- Lifts a small radio antenna above a spacecraft's deck, so that it sees past its neighbours.
- Heights from the deck: antenna's seat at 245 mm. Below the post comes a 6 mm foot plate, above it an 8 mm round cap plate, 70 mm across. Both are aluminium and are joined to it for good.
- The antenna weighs 300 g, with its weight about 70 mm above the seat.
- Its 5 mm cable runs down inside, through a 20 mm hole in the foot.
- First natural frequency above 100 Hz; launch at 20 g.
- Vacuum, sun and shade. One a year.

Stiffness decides, since strength is easy: at 20 g the stress stays near 9 MPa. I look for a tube that keeps some 0.43 kg, about 315 mm above the deck, over 100 Hz.

A 40 x 3 tube has a second moment of 60,000 mm⁴. That gives 3 × 69,000 × 60,000 / 315³ = 400 N/mm and about 150 Hz. A 30 x 2 tube would ring near 82 Hz and fail.

The 34 mm bore leaves the cable plenty of room. Foot and cap take 14 of the 245 mm, so the post is 231 mm long. It is sawn square at both ends from 6061 tube, which welds to the two plates and needs no other work.

The part in OpenSCAD (millimetres):

```openscad
// Antenna post. With its load it rings at about 150 Hz; the lead runs inside.
// Its lower end is z = 0, on top of the foot plate and so 6 mm above the deck.

$fn = 96;

POST_D = 40;
POST_WALL = 3;
POST_FOOT_T = 6;
POST_CAP_T = 8;
LGA_POST_H = 245;

function post_length(high) = high - POST_FOOT_T - POST_CAP_T;

high = LGA_POST_H;
d = POST_D;
wall = POST_WALL;
length = post_length(high);

linear_extrude(height = length)
    difference() {
        circle(d = d);
        circle(r = d / 2 - wall);
    }
```
